A guide robot's head turns on a vertical spindle. This part holds the spindle's bearing housing and its servo over the shoulders. Datum: the turning axis, and the face on which the housing bears from below.

The housing has a 38 mm spigot, 2.5 high, and four M3 screws on a 47 circle. The servo also hangs below, its shaft 45 mm in front of the axis, because the gears above mesh at that distance. Its case lies across the robot, with a 25 mm pilot and M3 threads at 12 and -35 mm to the side of the shaft, ±12.5 fore and aft.

The part is carried by two upright cheeks, 176 mm apart inside, with M4 screws from outside at 36 mm before and behind the axis, 14 below datum. Between those screws, a 50 mm round shoulder housing stands 24 mm in from each cheek, its axis 28 below datum. A hand can twist the head with 12 N m. We need 1,500 a year, for indoor use.

The job is to hold two centres 45 mm apart and pass a 12 N m twist to the cheeks. One piece of 3 mm aluminium sheet does both. The laser cuts the 38.15 and 25.15 mm pilot holes in one pass, so the gear distance does not depend on bends or screws.

Two bends turn the ends down between the cheeks. A full-width flange would hit the shoulder housings, so each end has two legs, 16 mm wide, centred on the screws. They start 28 mm from the axis, 3 mm clear of the housing's 25 mm radius.

The legs' inner faces are out of reach once the unit is in place, so pressed-in M4 nuts take the screws from outside. The twist puts 12 / (4 × 0.095) = 32 N on each. In front, the plate grows a 60 mm wide tongue to 63.5 mm from the axis, which backs the servo's whole mounting face.

The model, in FreeCAD:

```python
"""Neck plate. The origin is on the turning axis, 728 below the datum face; z points up and -y to the front."""

import math
import FreeCAD as App
import Part
from FreeCAD import Vector

CLEAR = {3: 3.4, 4: 4.5, 5: 5.5, 6: 6.6}
CLINCH_HOLE = 5.4
PLATE_T = 3
MODULE = 1.25
PINION_TEETH = 24
WHEEL_TEETH = 48
CENTRES = MODULE * (PINION_TEETH + WHEEL_TEETH) / 2
SERVO_PILOT = 25
SERVO_L = 58
SERVO_W = 34
SERVO_HOLES = [(x, y) for x in (12, -35) for y in (-12.5, 12.5)]
BRIDGE_X = 88
BRIDGE_TIES = [(-36, 714), (36, 714)]
NECK_PLATE_Z = 728
PILOT_PLAY = 0.15
NECK = dict(pcd=47, spigot=38)  # 6805


def polar(radius, angles=(45, 135, 225, 315)):
    return [(radius * math.cos(math.radians(a)), radius * math.sin(math.radians(a))) for a in angles]


def rounded_top(x, y, width, bottom, top, radius):
    """A block from -x to x, with its two top edges along y rounded."""
    block = Part.makeBox(2 * x, width, top - bottom, Vector(-x, y - width / 2, bottom))
    edges = [e for e in block.Edges
             if abs(abs(e.CenterOfMass.x) - x) < 0.01 and abs(e.CenterOfMass.z - top) < 0.01]
    return block.makeFillet(radius, edges)


def folded(x, y, width, bottom, top, t):
    """A strap of sheet with both ends bent down; square bends, inner radius t."""
    outside = rounded_top(x, y, width, bottom, top, 2 * t)
    return outside.cut(rounded_top(x - t, y, width, bottom, top - t, t))


def cut_holes(place, depth, *sets):
    """Round holes through a sheet: sets of (points, diameter) around a place."""
    return [Part.makeCylinder(d / 2, depth, place + Vector(x, y, 0)) for points, d in sets for x, y in points]


TURN = Vector(0, 0, NECK_PLATE_Z)
SERVO = TURN + Vector(0, -CENTRES, 0)


def servo_holes(place):
    return cut_holes(place, PLATE_T, (SERVO_HOLES, CLEAR[3]), ([(0, 0)], SERVO_PILOT + PILOT_PLAY))


def housing_holes(place, joint):
    return cut_holes(place, PLATE_T, (polar(joint["pcd"] / 2), CLEAR[3]), ([(0, 0)], joint["spigot"] + PILOT_PLAY))


t, (tie_y, tie_z) = PLATE_T, BRIDGE_TIES[1]
straps = [folded(BRIDGE_X, y, 16, tie_z - 9, NECK_PLATE_Z + t, t) for y in (-tie_y, tie_y)]

plate_x = BRIDGE_X - 4 * t
plate = Part.makeBox(2 * plate_x, 2 * tie_y, t, Vector(-plate_x, -tie_y, NECK_PLATE_Z))

servo_x = (SERVO_HOLES[0][0] + SERVO_HOLES[-1][0]) / 2
length, width = SERVO_L + 2, SERVO_W + 3
servo_plate = Part.makeBox(length, width, t, Vector(servo_x - length / 2, -CENTRES - width / 2, NECK_PLATE_Z))
servo_plate = servo_plate.makeFillet(5, [e for e in servo_plate.Edges if e.BoundBox.ZLength > t / 2])

part = plate.multiFuse([servo_plate] + straps).removeSplitter()

holes = housing_holes(TURN, NECK) + servo_holes(SERVO)
holes += [Part.makeCylinder(CLINCH_HOLE / 2, 200, Vector(-100, y, z), Vector(1, 0, 0)) for y, z in BRIDGE_TIES]
for hole in holes:
    part = part.cut(hole)

result = part.removeSplitter()
Part.show(result)
```
